- Two diagonal braces of a steel frame cross at right angles and are bolted together there. This part fills the gap between them.
- Both braces are 20 mm wide square tubes. Their facing sides are 5 mm apart, since their ends are bolted to either side of 5 mm plates.
- One M8 bolt runs through the crossing with 6 kN of clamp force.
- In each facing side, a sleeve of 12 mm outside and 9 mm bore ends flush, in a 12.2 mm hole. The force comes through these sleeves.
- Indoors, damp, with chemical splashes. Five a year.

Without a filler, the bolt would pull the braces together and bow each of them by 2.5 mm. The gap comes from 5 mm plate, so I cut the spacer from the same plate and the thickness matches without machining.

It is a plain ring. The 9 mm bore clears the M8 bolt and still leaves the whole end of each sleeve supported: 6 kN on 49 mm² is 121 MPa, well under S235's yield of 235 MPa. The outside is 20 mm, so it covers the 12.2 mm holes with almost 4 mm to spare all round, and doesn't stand out beyond the braces.

Laser cutting gives both diameters in one go. The ring is deburred and powder coated like the braces.

CAD program (CadQuery, mm):

```python
"""Brace spacer."""

import cadquery as cq

BRACE_TUBE = (20, 20, 2)
BRACE = BRACE_TUBE[0]
PLATE_T = 5
CLEAR = {5: 5.5, 6: 6.6, 8: 9, 10: 11}  # clearance holes by thread
outside = BRACE
bore = CLEAR[8]
length = PLATE_T

ring = cq.Workplane("XY").circle(outside / 2).circle(bore / 2).extrude(length)

result = ring
```
